- Left half of a robot's split gear case. Datum: differential axis on the split plane; u rearward, w up, depth leftward.
- Differential at 0, 0: gear 35.4 diameter, 5 deep; lid screw heads, 3.8 across at a radius of 14.2, reach 12.5; bearing 10 × 15 × 4 at 10.9; a 12 mm drive joint outside.
- Idler at 4.9, 25.6: gear 19.2 diameter, 5.5 deep, on a fixed 5 × 24 pin.
- Top shaft at 17.3, 34.0: gear 13.2 diameter, 6 deep; bearing 5 × 11 × 5 at 9.9.
- Motor can: 36 diameter at 42.3, 22.9, hot.
- Speed sensor: 6 mm, along u from the front, with a 7 mm square collar from −29 to −27.
- Right half: 16.5 wide, dowels 3 × 10 at −20, 13 and 21, 13.
- M3 × 35 screws at −3.5, 40; 24.5, 2; 17, 52, into a 3 mm plate beyond it.
- Mounting: M3 bolts at −28, 13 and −32, −7, in a fork 16.65 from the split.
- Peak: 1 N m on the top shaft. 20 a year.

The motor's heat picks the plastic: ASA stays stiff at temperatures where PETG softens. At 20 a year it is printed, and the bearing seats are bored to size.

Loads are mild. One newton metre on the top gear's 6 mm pitch radius gives 177 N along the line of action. The idler's pin gets at most twice that, and half of it lands here: 177 N on 5 × 6.4 mm, or 5.5 MPa.

The half is 16.5 mm deep, 0.15 mm short of the fork. Each gear gets its own round pocket with 0.8 mm of air. The bearing seats end 0.1 mm beyond the bearings, so tightening the case can't pinch them. The idler's pin sits in a blind hole, which keeps grease in.

The dowel holes are 2.97 mm, so the pins stay in this half. The outline is scooped 0.3 mm clear of the motor. Screw heads are sunk 1 mm, which lets an M3 × 35 fill the plate's whole thread. A square slot keeps the sensor from turning.

The model, in FreeCAD:

```python
"""Left gearbox half."""

import math
import FreeCAD as App
import Part
from FreeCAD import Vector

PLAY = 0.25  # end play between printed pieces that move
EDGE = 0.3  # lead-in chamfer
DRILL_POINT = 0.3  # length of a 118 degree point, in diameters
CLEAR = 3.3


def polar(origin, length, angle):
    return origin[0] + length * math.cos(math.radians(angle)), origin[1] + length * math.sin(math.radians(angle))


CASE_HALF = 16.5
HEAD_ROOM = 6.4
BEARING_BORE, BEARING_D, BEARING_WIDTH, BEARING_LAND, BEARING_LIP = 5, 11, 5, 6.8, 9.2  # 685
MODULE = 0.6


class Gear:
    def __init__(self, module, teeth, shift, start, end):
        self.module, self.teeth, self.shift = module, teeth, shift
        self.start, self.end = start, end
        self.tip = round(module * (teeth + 2 + 2 * shift), 2)


LID_FACE = 10.5
DIFF_BEARING = (11, 15)
PINION = Gear(MODULE, 13, 0.3, 23, 29)
SPUR = Gear(MODULE, 78, -0.3, 23.5, 28.5)
TOP_GEAR = Gear(MODULE, 20, 0, -6, 6)
IDLER = Gear(MODULE, 30, 0, -5.5, 5.5)
RING = Gear(MODULE, 57, 0, -5, 5)


def centres(a, b):
    return a.module * (a.teeth + b.teeth) / 2


TOP_REACH, TOP_ANGLE, MOTOR_ANGLE = 38.2, 63, -24
TOP_AT = polar((0, 0), TOP_REACH, TOP_ANGLE)
MOTOR_AT = polar(TOP_AT, centres(PINION, SPUR), MOTOR_ANGLE)
IDLER_ANGLE = TOP_ANGLE + math.degrees(math.acos((centres(RING, IDLER) ** 2 + TOP_REACH**2 - centres(IDLER, TOP_GEAR) ** 2) / (2 * centres(RING, IDLER) * TOP_REACH)))
IDLER_AT = polar((0, 0), centres(RING, IDLER), IDLER_ANGLE)
LID_D = 32
DIFF_BEARING_D = 15
TOP_BEARING, IDLER_PIN, GEAR_ROOM = 10, 24, 0.8
IDLER_HOLE, IDLER_DEPTH = BEARING_BORE + 0.03, IDLER_PIN / 2 + PLAY
CASE_SCREWS, CASE_SINK = [(-3.5, 40), (24.5, 2), (17, 52)], 1  # from the left, into the motor plate
CASE_FIXINGS = [(-28, 13), (-32, -7)]
FIXING_HOLE = 3.1
CASE_PINS, CASE_PIN_D, CASE_PIN_LENGTH = [(-20, 13), (21, 13)], 3, 10
CASE_PIN_HOLE, CASE_PIN_DEPTH = CASE_PIN_D - 0.03, CASE_PIN_LENGTH / 2 + 0.5
CASE_NOSE = -38
SENSOR_D = 6
SENSOR_COLLAR = (-29, -27)
SENSOR_SQUARE = 7
MOTOR_D = 36
CUP_D = 12
X, Y = Vector(1, 0, 0), Vector(0, 1, 0)


def peg(diameter, start, direction, length):
    return Part.makeCylinder(diameter / 2, length, start, direction)


def seat(diameter, start, direction, depth):
    """A bore with a lead-in chamfer at its mouth."""
    return [
        peg(diameter, start, direction, depth),
        Part.makeCone(diameter / 2 + EDGE, diameter / 2, EDGE, start, direction),
    ]


def reamed(diameter, start, direction, depth):
    """A blind hole that ends in the drill's point."""
    return [
        peg(diameter, start, direction, depth),
        Part.makeCone(diameter / 2, 0, DRILL_POINT * diameter, start + direction * depth, direction),
    ]


out, face = Vector(0, -1, 0), -CASE_HALF
centre = Vector(0, 0, 0)

corners = [(CASE_NOSE, -9), (-14, -15), (19, -9), (30, -1), (30, 42), (21, 57), (13, 57), (-8.5, 44), (-8.5, 22), (-30, 19), (CASE_NOSE, 6)]
points = [Vector(x, face, z) for x, z in corners]
case = Part.Face(Part.makePolygon(points + points[:1])).extrude(Y * CASE_HALF)
case = case.makeFillet(3, [e for e in case.Edges if e.BoundBox.YLength > CASE_HALF / 2])
case = case.fuse(peg(RING.tip + 2 * (GEAR_ROOM + 3), centre, out, CASE_HALF)).removeSplitter()

cuts = [peg(MOTOR_D + 0.6, Vector(MOTOR_AT[0], 0, MOTOR_AT[1]), out, CASE_HALF)]

# Differential: room for the ring gear and the heads of the lid screws, bearing seat, way out for the cup
cuts.append(peg(RING.tip + 2 * GEAR_ROOM, centre, out, DIFF_BEARING[0]))
heads_depth = LID_FACE + 2.7 - DIFF_BEARING[0]
heads = peg(LID_D + 2 * GEAR_ROOM, out * DIFF_BEARING[0], out, heads_depth)
cuts.append(heads.cut(peg(2 * 11.6, out * DIFF_BEARING[0], out, heads_depth)))
cuts += seat(DIFF_BEARING_D, out * DIFF_BEARING[0], out, DIFF_BEARING[1] - DIFF_BEARING[0])
cuts.append(peg(CUP_D + 1.4, centre, out, CASE_HALF))

# Idler
idler, top = Vector(IDLER_AT[0], 0, IDLER_AT[1]), Vector(TOP_AT[0], 0, TOP_AT[1])
idler_room = peg(IDLER.tip + 2 * GEAR_ROOM, idler, out, IDLER.end + 1.2)
cuts.append(idler_room.cut(peg(BEARING_LAND, idler + out * (IDLER.end + 0.1), out, 1.1)))
cuts += reamed(IDLER_HOLE, idler, out, IDLER_DEPTH)

# Top shaft
cuts.append(peg(TOP_GEAR.tip + 2 * GEAR_ROOM, top, out, TOP_BEARING))
cuts += seat(BEARING_D, top + out * TOP_BEARING, out, BEARING_WIDTH)
cuts.append(peg(BEARING_LIP, top, out, CASE_HALF))

# Odometer, shut in and clocked by its square collar
cuts.append(peg(SENSOR_D + 0.1, Vector(CASE_NOSE, 0, 0), X, -CASE_NOSE))
square = SENSOR_SQUARE + 0.2
cuts.append(Part.makeBox(SENSOR_COLLAR[1] - SENSOR_COLLAR[0] + 0.1, square, square, Vector(SENSOR_COLLAR[0] - 0.05, -square / 2, -square / 2)))

for u, w in CASE_PINS:
    cuts += reamed(CASE_PIN_HOLE, Vector(u, 0, w), out, CASE_PIN_DEPTH)
for u, w in CASE_FIXINGS:
    cuts.append(peg(FIXING_HOLE, Vector(u, 0, w), out, CASE_HALF))
for u, w in CASE_SCREWS:
    cuts.append(peg(CLEAR, Vector(u, 0, w), out, CASE_HALF))
    cuts.append(peg(HEAD_ROOM, Vector(u, face, w), Y, CASE_SINK))

for tool in cuts:
    case = case.cut(tool)

result = case.removeSplitter()
Part.show(result)
```
